This link joins a robot's shoulder to its elbow, 620 mm apart on parallel axes. Datum is the shoulder reducer's output face: 128 mm in diameter, six M14 on a 72 circle, a 10 mm dowel at radius 54. The elbow reducer's face is 30 mm nearer the drives: 100 mm in diameter, six M10 on 55, an 8 mm dowel at radius 42. A 26 mm cable bundle enters on the shoulder axis and leaves on the elbow axis, on the side away from the drives, through lids on M4 circles of 119 and 86. Two stop blocks with feet 66 × 26 × 12 mm, on two M8 44 apart, face the drives 124 mm above the shoulder axis and 92 below the elbow's, flush with planes 2 and 33 mm before the datum. They take 24 and 21 kN sideways, about 28 mm out from those planes toward the drives. A 3 mm zero notch matches the shoulder's, 45° behind upright from radius 100, and another the elbow's, 30° below straight back from radius 72. Each reducer's grease leaves through an M8 on its axis. An earth lead needs an M6 beside the shoulder screws, and a clip an M8 in the front wall, 85 mm below the elbow axis. The shoulder drive peaks at 1,500 N m. Every kilogram costs it torque. 300 a year.

The link is lifted at every move, so it should be light, and it has to be hollow for the cables. A cored A356 sand casting gives a closed box; iron would weigh 2.7 times as much.

The box tapers from about 126 mm wide near the shoulder to 88 at the elbow. Halfway it is 108 × 94 mm outside and 92 × 78 inside. Even the full 1,500 N m there gives under 20 MPa, and the whole blow on the shoulder's stop, 24 kN × 0.124 m = 3,000 N m, under 40, so stiffness and pouring set the wall.

Both reducer seats open to the same side and are milled in one set-up, which keeps the axes parallel. The screws go in from the other side through the hub mouths, onto floors 20 mm thick at the shoulder and 13 at the elbow. A radial slot for each dowel leaves centring to the seat. Behind the stop pockets the casting is 28 mm deep, leaving 16 mm under each block for the M8 threads.

The part in CadQuery (millimetres):

```python
"""Upper arm. The origin is on the shoulder axis, and the brief's datum face is at y = 114. The elbow lies toward +z, the drives toward -y, and the robot's front toward -x."""

import math
import cadquery as cq


def sin(degrees):
    return math.sin(math.radians(degrees))


def cos(degrees):
    return math.cos(math.radians(degrees))


def far(y, z=0):
    return cq.Workplane(cq.Plane((0, y, z), (1, 0, 0), (0, 1, 0)))


def near(y, z=0, x=0, angle=0):
    return cq.Workplane(cq.Plane((x, y, z), (cos(angle), 0, sin(angle)), (0, -1, 0)))


def front(x, y=0, z=0):
    return cq.Workplane(cq.Plane((x, y, z), (0, 1, 0), (-1, 0, 0)))


def ring(count, circle, start=0):
    return [(circle / 2 * cos(start + 360 * k / count), circle / 2 * sin(start + 360 * k / count)) for k in range(count)]


PITCH = {4: 0.7, 6: 1}
CORE = {4: 3.3, 6: 5}
CLEAR = {10: 11, 14: 15.5}
STOCK, OVER, LEAD, DRAFT = 2, 5, 0.5, 1.5  # machining stock, height of a facing cut, lead-in chamfer, degrees of draft
PRINT = 30
PIN_PLAY, PIN_ROOM = 0.02, 0.5  # a dowel's play between the flanks of its slot; its room each way along the slot, and over its end
NOTCH_W, NOTCH_DEPTH = 3, 4
UPPER_ARM = 620

# The reducers' output sides: carrier diameter, screw ring (count, circle), dowel (diameter, length, radius)
J2_CARRIER, J2_OUT_SCREWS, J2_PIN = 128, (6, 72), (10, 20, 54)
J3_CARRIER, J3_OUT_SCREWS, J3_PIN = 100, (6, 55), (8, 16, 42)

STOP, STOP_R, STOP_AT = (66, 26, 12), 8, [(-22, 0), (22, 0)]  # its foot lies flush in the pocket
STOP_SUNK, STOP_PAD = STOP[2], (86, 44)  # and the pads round the upper arm's pockets
DISC_R = 105
J2_OUT_Y = 114
J2_STOP_Y, J3_STOP_Y = 112, 81  # the upper arm's two stop pads
J2_MARK_ANGLE = 45  # behind upright
ARM_ROWS = [(0, 128, 116, 210), (120, 126, 116, 216), (330, 108, 104, 198), (520, 92, 84, 169), (620, 88, 83, 141)]  # z, width, near and far face
ARM_ROOM = [(10, 96, 145, 202), (120, 108, 127, 207), (330, 92, 112, 190), (520, 75, 95, 158), (612, 62, 104, 128)]
ARM_PARTING, ARM_EDGE, HUB_Y, HUB_BOSS, ELBOW_HUB_R, ELBOW_HUB_Y = 128, 8, (108, 156), (66, 216), (58, 48), (80, 150)
J2_BOLT_Y, J3_BOLT_Y, J3_OUT_Y, ARM_POCKETS, PORT_BOSS, STOP_BOSS = 134, 97, 84, (106, 76), 22, 28
J3_MARK_ANGLE, MARK_EAR = -30, (77, 14)  # an ear on the elbow hub carries the mark: its reach and width
STOP_FACES = [(J2_STOP_Y, 124), (J3_STOP_Y, UPPER_ARM - 92)]  # y, z
ARM_EARTH_ANGLE = 30


def spin(profile, z=0):
    """Revolves (radius, y) points about the joint axis at height z."""
    return cq.Workplane("XY", origin=(0, 0, z)).polyline(profile).close().revolve(360, (0, 0, 0), (0, 1, 0))


def oblong(w, h, r):
    return cq.Sketch().rect(w, h).vertices().fillet(r)


def pad(face, w, h, r, height, draft):
    """A rectangle with round corners, raised from the plane."""
    less = 2 * lean(height, draft)
    upper = oblong(w - less, h - less, r).moved(cq.Location((0, 0, height)))
    return face.placeSketch(oblong(w, h, r), upper).loft(ruled=True)


def smooth_loft(sections):
    """A smooth solid through the sections, spaced by their distances."""
    wires = [face.outerWire() for section in sections for face in section]
    return cq.Workplane(obj=cq.Solid.makeLoft(wires))


def lean(height, degrees=1):
    return height * sin(degrees) / cos(degrees)


def tip(d):
    """Length of a 140 degree drill point."""
    return d / 2 * sin(20) / cos(20)


def drill(face, at, d, depth):
    """Through holes, with 1 mm to spare at both ends."""
    return face.workplane(offset=1).pushPoints(at).circle(d / 2).extrude(-(depth + 2))


def tap(face, at, d, depth):
    """Blind threaded holes, with the core drilled three pitches deeper."""
    core, deep = CORE[d], depth + 3 * PITCH[d]
    profile = [(0, 1), (d / 2, 1), (d / 2, -depth), (core / 2, -depth), (core / 2, -deep), (0, -deep - tip(core))]
    tool = cq.Workplane("XZ").polyline(profile).close().revolve(360, (0, 0, 0), (0, 1, 0)).val()
    return face.pushPoints(at).eachpoint(lambda loc: tool.moved(loc), True)


def arm_section(z, w, y0, y1):
    """A box section that tapers both ways from the parting."""
    flank = [(w / 2 - lean(ARM_PARTING - y0, DRAFT), y0), (w / 2, ARM_PARTING), (w / 2 - lean(y1 - ARM_PARTING, DRAFT), y1)]
    points = flank + [(-x, y) for x, y in flank[::-1]]
    section = cq.Sketch().polygon(points + points[:1]).vertices("<Y or >Y").fillet(ARM_EDGE)
    return section.moved(cq.Location((0, 0, z)))


# Skin
boss, mouth = HUB_BOSS
wide, narrow = ELBOW_HUB_R
arm = smooth_loft([arm_section(*row) for row in ARM_ROWS])
arm = arm.union(spin([
    (0, HUB_Y[0] - 0.5), (DISC_R - 3, HUB_Y[0] - 0.5), (DISC_R - 0.3, HUB_Y[0] + 3), (DISC_R, ARM_PARTING),
    (DISC_R - 1, HUB_Y[1] - 5), (DISC_R - 5, HUB_Y[1]), (DISC_R - 10, HUB_Y[1]), (DISC_R - 14, 132),
    (boss + 8, 132), (boss + 3, 137), (boss, mouth + STOCK), (0, mouth + STOCK),
]))
arm = arm.union(spin([
    (0, ELBOW_HUB_Y[0] - STOCK), (wide - 1, ELBOW_HUB_Y[0] - STOCK), (wide, ARM_PARTING),
    (wide - 3, 138), (narrow, ELBOW_HUB_Y[1] + STOCK), (0, ELBOW_HUB_Y[1] + STOCK),
], UPPER_ARM))
for y, z in STOP_FACES:
    arm = arm.union(pad(near(y + 10, z), *STOP_PAD, 8, 10, draft=3))
reach = MARK_EAR[0] - 15
ear = near(ARM_PARTING, UPPER_ARM + reach * sin(J3_MARK_ANGLE), reach * cos(J3_MARK_ANGLE), J3_MARK_ANGLE)
arm = arm.union(pad(ear, 31, MARK_EAR[1] + 2, 4, ARM_PARTING - ELBOW_HUB_Y[0], draft=1))

# Room
room = smooth_loft([oblong(w, y1 - y0, 6).moved(cq.Location((0, (y0 + y1) / 2, z))) for z, w, y0, y1 in ARM_ROOM])
room = room.union(far(J2_BOLT_Y + STOCK).circle(ARM_POCKETS[0] / 2).extrude(HUB_BOSS[1] + PRINT - J2_BOLT_Y - STOCK))
room = room.union(far(J3_BOLT_Y + STOCK, UPPER_ARM).circle(ARM_POCKETS[1] / 2).extrude(ELBOW_HUB_Y[1] + PRINT - J3_BOLT_Y - STOCK))
for y, z in STOP_FACES:  # the wall is thicker behind each stop block
    room = room.cut(near(y + STOP_BOSS, z).placeSketch(oblong(2 * STOP_PAD[0], STOP_PAD[1], 8)).extrude(STOP_BOSS))
arm = arm.cut(room)

# Reducer seats, with a lead-in; the port boss is left standing in the middle
port, r2, r3 = PORT_BOSS / 2, J2_CARRIER / 2, J3_CARRIER / 2
arm = arm.cut(spin([
    (port, HUB_Y[0] - OVER), (r2 + LEAD, HUB_Y[0] - OVER), (r2 + LEAD, HUB_Y[0]),
    (r2, HUB_Y[0] + LEAD), (r2, J2_OUT_Y), (port, J2_OUT_Y),
]))
arm = arm.cut(spin([
    (port, ELBOW_HUB_Y[0] - OVER), (wide + 2, ELBOW_HUB_Y[0] - OVER), (wide + 2, ELBOW_HUB_Y[0]),
    (r3 + LEAD, ELBOW_HUB_Y[0]), (r3, ELBOW_HUB_Y[0] + LEAD), (r3, J3_OUT_Y), (port, J3_OUT_Y),
], UPPER_ARM))

# Mouths and bolt floors
arm = arm.cut(far(HUB_BOSS[1]).circle(HUB_BOSS[0] + 2).extrude(OVER))
arm = arm.cut(far(ELBOW_HUB_Y[1], UPPER_ARM).circle(narrow + 1).extrude(4 + OVER))
arm = arm.cut(far(J2_BOLT_Y).circle(ARM_POCKETS[0] / 2 - 2).circle(port).extrude(OVER))
arm = arm.cut(far(J3_BOLT_Y, UPPER_ARM).circle(ARM_POCKETS[1] / 2 - 1).circle(port).extrude(OVER))

# Stop pockets and their threads
for y, z in STOP_FACES:
    arm = arm.cut(near(y + STOP_SUNK, z).placeSketch(oblong(*STOP[:2], STOP_R)).extrude(STOP_SUNK + OVER))
    arm = arm.cut(drill(near(y + STOP_SUNK, z), STOP_AT, 8, STOP_BOSS - STOP_SUNK))

# Zero marks: at zero, one key lies in the notches of both links
for y, z, angle, radius in [
    (HUB_Y[0], 0, 90 - J2_MARK_ANGLE, DISC_R),
    (ELBOW_HUB_Y[0], UPPER_ARM, J3_MARK_ANGLE, MARK_EAR[0]),
]:
    notch = near(y + NOTCH_DEPTH, z, angle=angle).center(radius - 1, 0).slot2D(8 + NOTCH_W, NOTCH_W)
    arm = arm.cut(notch.extrude(NOTCH_DEPTH + 1))

# Holes
arm = arm.cut(drill(far(J2_BOLT_Y), ring(*J2_OUT_SCREWS), CLEAR[14], J2_BOLT_Y - J2_OUT_Y))
arm = arm.cut(drill(far(J3_BOLT_Y, UPPER_ARM), ring(*J3_OUT_SCREWS), CLEAR[10], J3_BOLT_Y - J3_OUT_Y))
arm = arm.cut(tap(far(HUB_BOSS[1]), ring(4, 119, 45), 4, 9))
arm = arm.cut(tap(far(ELBOW_HUB_Y[1], UPPER_ARM), ring(4, 86, 45), 4, 9))
# grease outlets, threaded for a drain hose; they hold the arm for machining
arm = arm.cut(drill(far(J2_BOLT_Y + STOCK), [(0, 0)], 8, 29))
arm = arm.cut(drill(far(J3_BOLT_Y + STOCK, UPPER_ARM), [(0, 0)], 8, 21))
arm = arm.cut(drill(front(-45, 126, 535), [(0, 0)], 8, 10))
arm = arm.cut(tap(far(J2_BOLT_Y), ring(1, 88, ARM_EARTH_ANGLE), 6, 10))

# Blind slots for the dowels: the flanks take the dowel, and the length leaves the centring to the spigot
for y, z, (d, length, radius) in [(J2_OUT_Y, 0, J2_PIN), (J3_OUT_Y, UPPER_ARM, J3_PIN)]:
    width, depth = d + PIN_PLAY, length / 2 - 1 + PIN_ROOM
    arm = arm.cut(near(y + depth, z).center(-radius, 0).slot2D(2 * PIN_ROOM + width, width).extrude(depth + 1))

result = arm
```
